In a pet nail clipper, a small storage-lock lever turns on the rear blade, and this pin is its axle and also holds it down. Along the axis from the blade's front face, the lever lies in front with an M2.5 x 0.45 thread 2.0 mm deep and a roof at 2.5 mm; the blade is 2.3 mm thick with a 4.0 mm hole; behind it sits a disc spring of 8 x 4.2 x 0.3 mm that must work at 0.40 mm height, giving about 90 N, in a well 8.4 mm wide and 3.7 mm deep from the blade's rear face. The pin goes in from the rear, turns with the lever through 80°, takes 46 N sideways, is wiped damp now and then, and is needed 300,000 times a year.

The disc spring's height must not depend on how hard the pin is tightened. A shoulder screw settles that: its shoulder seats on the lever and is 2.3 + 0.4 = 2.7 mm long, so the spring always works at 0.40 mm.

The shoulder is 3.85 mm in diameter and turns in the 4.0 mm hole. The thread section is 2.0 mm long and ends level with the lever's collar, 0.5 mm short of the roof, so it clamps nothing there. A 0.45 mm relief at the shoulder keeps the thread's run-out from holding the lever off its seat.

The 6.5 mm head covers the disc spring's inner rim. It is 2 mm high and lies 1.3 mm below the mouth of the well, with a 0.8 mm slot for the driver.

The pin is cold headed from 23MnB4 with a rolled thread, which suits the volume, then nickel plated against damp.

The part in FreeCAD (millimetres):

```python
"""Lock pin. The head's underside, on the disc spring, is at z = 0 and +z points to the rear; the blade's front face is at z = -2.7."""

import math

import FreeCAD as App
import Part
from FreeCAD import Vector

BLADE_T = 2.3
PLAY = 0.15
PIN_HOLE = 4
LOCK_T = 1.2
COLLAR_H = 0.8
LOCK_GAP = 0.4
PIN = {"head": (6.5, 2, 1.2), "slot": (0.8, 0.8), "shoulder": (PIN_HOLE - PLAY, LOCK_GAP + BLADE_T),
       "relief": (1.9, 0.45), "thread": (2.5, 0.45, LOCK_T + COLLAR_H)}


def shoulder_screw(head, slot, shoulder, relief, thread):
    """The thread has a relief at the shoulder, so that the lever never runs onto the thread's end."""
    (head_d, head_h, rim), (d, pitch, length) = head, thread
    dome = head_h - rim
    dome_r = ((head_d / 2) ** 2 + dome ** 2) / (2 * dome)
    dome_mid = Vector(head_d / 4, 0, head_h - dome_r + math.sqrt(dome_r ** 2 - (head_d / 4) ** 2))
    relief_z = -shoulder[1] - relief[1]
    end_z = -shoulder[1] - length
    chamfer = pitch / 2

    top = Vector(0, 0, head_h)
    dome_end = Vector(head_d / 2, 0, rim)
    dome_arc = Part.Arc(top, dome_mid, dome_end).toShape()
    outline = Part.makePolygon([
        dome_end,
        Vector(head_d / 2, 0, 0),
        Vector(shoulder[0] / 2, 0, 0),
        Vector(shoulder[0] / 2, 0, -shoulder[1]),
        Vector(relief[0] / 2, 0, -shoulder[1]),
        Vector(relief[0] / 2, 0, relief_z),
        Vector(d / 2, 0, relief_z),
        Vector(d / 2, 0, end_z + chamfer),
        Vector(d / 2 - chamfer, 0, end_z),
        Vector(0, 0, end_z),
        top,
    ])
    profile = Part.Face(Part.Wire([dome_arc] + outline.Edges))
    screw = profile.revolve(Vector(0, 0, 0), Vector(0, 0, 1), 360)

    driver_slot = Part.makeBox(head_d + 1, slot[0], 2 * slot[1],
                               Vector(-(head_d + 1) / 2, -slot[0] / 2, head_h - slot[1]))
    return screw.cut(driver_slot)


result = shoulder_screw(**PIN)
Part.show(result)
```
